A camera drone shows a band of white light across its nose, fed by four LEDs on a board just below and behind it; 50,000 are needed a year. With z up from the floor and the nose toward -y, the band fills the gap between a visor with its top at z 57.3 and a top cover with its rim at z 61, and continues the body's outline: corner points at (0, -103.6), rounded by 60 mm, and (±26.6, -100.6), rounded by 8.5 mm, sides running toward (±37.8, -48.4) and ending 0.1 mm short of the hull's edges, which lie at y -93.5 at the rim and lean 2 degrees forward going down, the tip set back by 1 mm at the lower edge. The visor offers two pegs, 1.6 mm thick and 1.6 mm high, at (±17.5, -94.5), and the cover has a central notch that narrows to 12.6 mm at z 64.1, which should glow too.

The strip has to spread the light of four points and stay put between two neighbours. Milky polycarbonate does the first: the wall at the nose grows from about 2.2 mm at the bottom to 3.1 mm at the top, thick enough to blur the LEDs. The inner face opens upward with one degree of draft, so a plain core forms it.

It is injection moulded and parted along its upper edge. A tab in the middle rises 3 mm into the cover's notch, with 0.1 mm of play on each side. Two ears, 1.2 mm thick with 1.7 mm holes, drop over the visor's 1.6 mm pegs and fix the strip in x and y. The top cover then shuts it in from above, so it needs neither screws nor glue.

The ears run forward into the wall, to y -99.5, and their front corners are square, so that they join it over their full width of 4.2 mm. With front ends rounded like the rear ones and 1 mm further back, they would hardly reach the wall: they would join it over only about 1.5 mm, which would leave a weak, sharply notched neck and a wedge of mould steel under 20 degrees on each side of it.

The model, in build123d:

```python
"""Light strip."""

import functools
import math
from build123d import *

WALL = 1.2
DRAFT, BOSS_DRAFT = 1.0, 0.6
SEAM = 0.1
KEEL_END = 26
SHOULDER, RIM, WAIST = 46.3, 61, -26  # underside of the shoulders, top seam, and y where the top cover comes down
NOSE_TIP, NOSE_CORNER, SHOULDER_CORNER = -103.6, (26.6, -100.6), (37.8, -48.4)
WAIST_HALF, WAIST_TAPER = 28.4, 0.075
CHIN = [(SHOULDER, 13, 2.2), (48.1, 5.4, 1.6), (49.5, 3, 1.4), (RIM, 0, 0)]  # height, nose set back, shoulder tucked in
DOME = [(RIM, 0, 0, 50), (64.5, 0.3, 0.2, 44), (67.1, 1.8, 1.2, 37), (69.3, 5, 4, 29), (70.7, 9.5, 8, 22), (71.3, 14, 12, 17)]  # height, inset, nose set back, tail
TAIL = 57
BLOCK_BOTTOM = 33.6
VISOR_END, VISOR_BOTTOM, STRIP_BOTTOM, STRIP_TAB = -93.5, 50.5, 57.3, (7, 64)
VISOR_JOG = (-95.5, 52.4)  # the step in its lower rear corner
STRIP_PEG = (17.5, -94.5)


def lean(height, draft=DRAFT):
    return abs(height) * math.tan(math.radians(draft))


def both(half):
    """An outline from its left half."""
    return [*half, *((-c[0], *c[1:]) for c in reversed(half) if c[0])]


def sides(*places):
    """These places and their mirror images."""
    return [(s * p[0], *p[1:]) for p in places for s in (1, -1)]


def outline(corners, z=0.0, inset=0.0):
    """A closed wire at height z through corners (x, y) or (x, y, radius), drawn in by inset."""
    points = [Vector(c[0], c[1], z) for c in corners]
    pairs = list(zip(points, points[1:] + points[:1]))
    ways = [(b - a).normalized() for a, b in pairs]
    hand = math.copysign(1, sum(a.cross(b).Z for a, b in pairs))
    ends = []
    for corner, point, before, after in zip(corners, points, ways[-1:] + ways, ways):
        turn = math.atan2(before.cross(after).Z, before.dot(after))
        point = point + Vector(0, 0, hand).cross(before + after) * (inset / (1 + before.dot(after)))
        radius = max(corner[2] - inset * math.copysign(1, turn * hand), 0.3) if len(corner) > 2 and corner[2] else 0
        reach = radius * math.tan(abs(turn) / 2)
        ends.append((point - before * reach, before, point + after * reach))
    edges = []
    for (start, way, end), following in zip(ends, ends[1:] + ends[:1]):
        if (end - start).length > 1e-6:
            edges.append(Edge.make_tangent_arc(start, way, end))
        edges.append(Edge.make_line(end, following[0]))
    return Wire(edges)


def prism(corners, z0, z1, draft=0.0, inset=0.0):
    """An outline at z0, carried up or down to z1 and narrowing by the draft."""
    if not draft:
        return Solid.extrude(Face(outline(corners, z0, inset)), (0, 0, z1 - z0))
    return Solid.make_loft([outline(corners, z0, inset), outline(corners, z1, inset + lean(z1 - z0, draft))], ruled=True)


def rectangle(x0, x1, y0, y1, radius=0):
    return [(x0, y0, radius), (x1, y0, radius), (x1, y1, radius), (x0, y1, radius)]


def slab(x0, x1, y0, y1, z0, z1, draft=0.0, radius=0):
    return prism(rectangle(x0, x1, y0, y1, radius), z0, z1, draft)


def across_x(profile, x0=-60, x1=60):
    """A side profile (y, z), carried from x0 to x1."""
    return Plane.YZ * prism(profile, x0, x1)


def across_y(profile, y0=-40, y1=40):
    """A profile (x, z), carried from y0 to y1."""
    return Plane.XZ * prism(profile, -y1, -y0)


def above(z):
    return slab(-200, 200, -200, 200, z, z + 200)


def body_plan(nose=0.0, tuck=0.0, tail=None, fuller=0.0):
    """The body from above: nose set back, shoulders tucked in, and a round tail at this y; fuller adds to the corner radii."""
    corner = tail - 3.2 if tail else KEEL_END + 3
    end = (WAIST_HALF - WAIST_TAPER * (corner - WAIST) - 0.14 * tuck, corner)
    return both([(0, NOSE_TIP + nose, 60), (NOSE_CORNER[0] + 0.21 * nose - tuck, NOSE_CORNER[1] + nose, 8.5 + fuller),
                 (SHOULDER_CORNER[0] - tuck, SHOULDER_CORNER[1], 3 + 2 * fuller), (WAIST_HALF - 0.14 * tuck, WAIST + 1), *([(*end, 4 + fuller), (0, tail, 25)] if tail else [end])])


@functools.cache
def shoulders(wall=0.0):
    """The wide upper tray from the nose to the end of the ledge."""
    return Solid.make_loft([outline(body_plan(nose, tuck), z + wall, 0.9 * wall if z < RIM else wall) for z, nose, tuck in CHIN], ruled=True)


@functools.cache
def dome(wall=0.0):
    """The top cover's body: a drafted skirt under a smooth crown."""
    crown = [outline(body_plan(nose, 0, tail, inset), z - wall, inset + 0.95 * wall) for z, inset, nose, tail in DOME]
    skirt = [outline(body_plan(tail=tail), z - wall, 0.95 * wall - lean(RIM - z, BOSS_DRAFT)) for z, tail in ((BLOCK_BOTTOM - 1, TAIL), (RIM - 12.5, TAIL - 0.6), (RIM - 5.5, TAIL - 3))]
    return Solid.make_loft([*skirt, crown[0]], ruled=True).fuse(Solid.make_loft(crown))


def nose_room(bottom, play=0.0):
    """The part of the nose that visor and light strip take."""
    y, z = VISOR_JOG[0] - play, VISOR_JOG[1] + play
    return across_x([(-130, bottom), (y - lean(z - bottom, 10), bottom), (y, z), (VISOR_END - play - lean(RIM - z, 2), z), (VISOR_END - play + lean(4, 2), RIM + 4), (-130, RIM + 4)])


def strip_tab(play=0.0):
    half, top = STRIP_TAB
    return across_y([(-half - play, RIM - 1), (half + play, RIM - 1), (half - 0.8 + play, top + play), (0.8 - half - play, top + play)], -120, -96)


with BuildPart() as strip:
    add(shoulders() & nose_room(VISOR_BOTTOM, SEAM) & above(STRIP_BOTTOM))
    add(dome() & strip_tab() & above(RIM))
    add(prism(body_plan(), STRIP_BOTTOM - 1, RIM + 6, -DRAFT, 3.2), mode=Mode.SUBTRACT)
    # ears over the visor's pegs; their square front ends run into the wall
    add([prism([(x - 2.1, y - 5), (x + 2.1, y - 5), (x + 2.1, y + 2.1, 1.9), (x - 2.1, y + 2.1, 1.9)], STRIP_BOTTOM, STRIP_BOTTOM + WALL) for x, y in sides(STRIP_PEG)])
    with Locations(*[(x, y, STRIP_BOTTOM + WALL) for x, y in sides(STRIP_PEG)]):
        Hole(0.85, 2)

result = strip.part
```
